A stainless steel cam on a vacuum door turns a quarter turn upwards behind this part and so holds the door against its soft seals. With the datum on the cam's axis, at the chamber's sealing face and the underside of its flange, the flange has two M6 threads 38 and 78 mm to the left and 8 mm behind the sealing face; the cam turns 11 mm below the flange, is 20 mm wide, reaches 25 mm to the left when latched, and its front must then rest 5.9 mm behind the sealing face, adjustable by 1 mm each way. It pulls forward with 185 N, or 550 N when someone tugs the door; nothing may stand in front of the sealing face, and 30 a year are needed.

Stainless sliding on stainless would gall, so the strike is brass C360, milled from flat bar.

A block of 56 × 14 mm, 22 mm high, hangs under the flange on two M6 screws. From its front a nose 18 mm long and 4.9 mm thick reaches towards the cam's axis, and the cam rests on its rear face. The block's front lies 1 mm behind the sealing face. Slots allow 1 mm each way, so that even fully forward it does not stand proud. They are 6.6 mm wide and 8 mm long overall, with the screws' clearance counted in: at 8.6 mm, which is 1 mm each way besides the clearance, an M6 screw would move 1.3 mm each way in them, and the block could stand 0.3 mm in front of the sealing face.

The cam comes up from below. The nose's lower half is therefore cut back as a ramp, 0.8 mm over 11 mm or about 4 degrees, which draws the door in gently. The upper half is flat, so a latched cam has no slope to slip down.

With 550 N at the middle of the contact, 11.5 mm out, the root sees 550 × 11.5/(22 × 4.9²/6) = 72 MPa. A 3 mm radius eases that corner.

The part in FreeCAD (millimetres):

```python
"""Door strike. The cam climbs a ramp of 4 degrees, and rests on the flat behind the nose.

The origin lies midway between the screws on the flange's underside, 58 left of the cam's axis and 8 behind the sealing face; y points to the rear.
"""

import math

import FreeCAD as App
import Part
from FreeCAD import Vector

O, X = Vector(0, 0, 0), Vector(1, 0, 0)
SIDES = (-1, 1)
CLEAR = {3: 3.4, 4: 4.5, 5: 5.5, 6: 6.6, 8: 9}
CAM_Y, STRIKE, STRIKE_HIGH, STRIKE_SCREWS = 7, (-58, 8), 22, 40  # the strike's screws lie left of the cam's axis
STRIKE_BLOCK, STRIKE_NOSE, STRIKE_RAMP, STRIKE_SET = (56, 14), 18, (14.5, 0.8), 1  # the ramp: wide and high; its slots set it so far each way
DOOR_AJAR = 1.1  # the latch holds the door so far off the flange, on its O-ring and mesh gasket; the vacuum draws it home


def pair_of(apart, at, along):
    return [at + along * (s * apart / 2) for s in SIDES]


def slots(m, at, deep, play):
    """Slots in which a screw can be set so far each way, its clearance included."""
    r = CLEAR[m] / 2
    play -= r - m / 2  # the clearance gives the rest
    a, b, c, d = Vector(r, -play, 0), Vector(r, play, 0), Vector(-r, play, 0), Vector(-r, -play, 0)
    outline = Part.Wire([
        Part.LineSegment(a, b).toShape(),
        Part.Arc(b, Vector(0, play + r, 0), c).toShape(),
        Part.LineSegment(c, d).toShape(),
        Part.Arc(d, Vector(0, -play - r, 0), a).toShape(),
    ])
    body = Part.Face(outline).extrude(Vector(0, 0, -deep))
    return [body.translated(q) for q in at]


STRIKE_LIP = CAM_Y - STRIKE[1] - DOOR_AJAR

x, y, (wide, rise) = STRIKE_BLOCK[0] / 2, STRIKE_BLOCK[1] / 2, STRIKE_RAMP
lip = STRIKE_LIP

# the block and its nose, with a fillet in the corner between them
r = 3
k = r * (1 - math.sqrt(0.5))
start, end = Vector(x + r, lip, 0), Vector(x, lip + r, 0)
outline = Part.Wire([
    Part.makePolygon([
        end,
        Vector(x, y, 0),
        Vector(-x, y, 0),
        Vector(-x, -y, 0),
        Vector(x + STRIKE_NOSE, -y, 0),
        Vector(x + STRIKE_NOSE, lip, 0),
        start,
    ]),
    Part.Arc(start, Vector(x + k, lip + k, 0), end).toShape(),
])
p = Part.Face(outline).extrude(Vector(0, 0, -STRIKE_HIGH))

# the ramp
tip = x + STRIKE_NOSE
corners = [
    Vector(tip, lip, -STRIKE_HIGH / 2),
    Vector(tip, lip - rise, -STRIKE_HIGH),
    Vector(tip, lip, -STRIKE_HIGH),
]
ramp = Part.Face(Part.makePolygon(corners + corners[:1])).extrude(Vector(-wide, 0, 0))
p = p.cut(ramp)

for slot in slots(6, pair_of(STRIKE_SCREWS, O, X), STRIKE_HIGH, STRIKE_SET):
    p = p.cut(slot)

result = p.removeSplitter()
Part.show(result)
```
